Four small screw heads would dig into the carbon hub of a drone's propeller. A piece on top of the hub must spread their force.

The hub is 37 mm across, with a 10 mm bore and four 3.2 mm holes on a 23 mm circle. The M3 screws have heads 5.7 mm across. The motor's shaft, 9.9 mm in diameter, rises 1.5 mm above the hub. A washer, 16 mm across with a 13.5 mm land, is drawn toward the shaft's end and must press on this piece, not on the shaft. Propeller lift is up to 80 N and torque 2.4 N m, at 5,000 rpm in crop spray. It comes off only when a propeller is changed; for packing, the arms fold with the propellers on. 480 a year are wanted.

A flat disc does the job, so it is cut by laser from aluminium sheet, tumbled to take off the burr and anodised.

The shaft's end fixes the thickness. It stands 1.5 mm above the hub, so 2 mm sheet leaves 0.5 mm over it, and the washer presses on the plate. Sheet of 1.5 mm would leave nothing.

The disc is 31 mm across. The screw heads reach 14.35 mm from the centre, so they lie fully on it, and it stays inside the 37 mm hub. The central hole is 10.3 mm, which clears the shaft; the four holes are 3.4 mm. Lift adds only 20 N to each screw. The disc is the same on both faces and can go on either way up.

The model, in CadQuery:

```python
"""Propeller plate."""

import cadquery as cq

CLEAR = {3: 3.4, 4: 4.5, 5: 5.5}
BEARING_BORE = 10
PROP_PCD = 23
PROP_PLATE_D = 31
PROP_PLATE_T = 2

result = (
    cq.Workplane("XY")
    .circle(PROP_PLATE_D / 2)
    .circle(BEARING_BORE / 2 + 0.15)
    .polarArray(PROP_PCD / 2, 45, 360, 4)
    .circle(CLEAR[3] / 2)
    .extrude(PROP_PLATE_T)
)
```
